On a drone's battery socket the main terminals lie in a plastic trough filled with soft potting gel. They carry up to 76 V and hundreds of amps. The trough needs a lid, so that a dropped spanner or a finger can't push through the gel. A mechanic should be able to look at the joints before opening it, and it mustn't feed a fire.

The trough is 282 mm long and 40.5 mm wide outside, with a flat rim. Three posts level with the rim have M3 threads 6 mm deep, in holes that run on to 14 mm, on a line 28 mm from the front edge: one at mid-length and one 136 mm to each side. A foam seal starts right at the trough's rear edge and must stay free.

The lid carries no load in flight beyond its own shaking. It sits under the hood, in damp air. Yearly need: 3,000.

A flat lid is enough, since rim and posts are level. I cut it from clear flame-retardant polycarbonate sheet with a steel-rule die: the die is cheap and there is nothing to mould. Polycarbonate insulates, takes a knock without cracking, and lets the joints be seen.

The sheet is 1.5 mm thick. The rim carries its edges and the posts its length, so no stretch between screws is longer than 136 mm. A standard M3 x 8 screw then has 6.5 mm left below it for the thread.

It measures 282 x 40 mm. That covers the trough to its front edge and ends 0.5 mm short of the rear one, so it can't ride on the foam. The corners are rounded to 4 mm.

The three 3.4 mm holes lie 8 mm off the centre line, as the posts do, so a lid put on the wrong way round doesn't line up.

The model, in FreeCAD:

```python
"""Terminal cover. The origin is the middle of its underside; y points to the rear, z up.
BUSBAR_Y is the posts' line in the socket's own axes: only the posts' x is used here."""

import FreeCAD as App
import Part
from FreeCAD import Vector

CLEAR = {3: 3.4, 4: 4.5, 5: 5.5, 6: 6.6, 8: 8.5}
BUSBAR_Y = -14
TERMINAL_COVER_T = 1.5
TERMINAL_COVER_SCREWS = [(x, BUSBAR_Y) for x in (-136, 0, 136)]
HANGING = Vector(0, 0, -1)


def spots(points, z):
    """Places at the points of a level."""
    return [Vector(x, y, z) for x, y in points]


def holes(places, d, depth):
    return [Part.makeCylinder(d / 2, depth, place, HANGING) for place in places]


TERMINAL_COVER, TERMINAL_COVER_HOLES = (282, 40), [(x, 8) for x, _ in TERMINAL_COVER_SCREWS]

length, width = TERMINAL_COVER
cover = Part.makeBox(length, width, TERMINAL_COVER_T, Vector(-length / 2, -width / 2, 0))
corners = [e for e in cover.Edges if e.BoundBox.ZLength > TERMINAL_COVER_T / 2]
cover = cover.makeFillet(4, corners)
cover = cover.cut(holes(spots(TERMINAL_COVER_HOLES, TERMINAL_COVER_T), CLEAR[3], TERMINAL_COVER_T))

result = cover
Part.show(result)
```
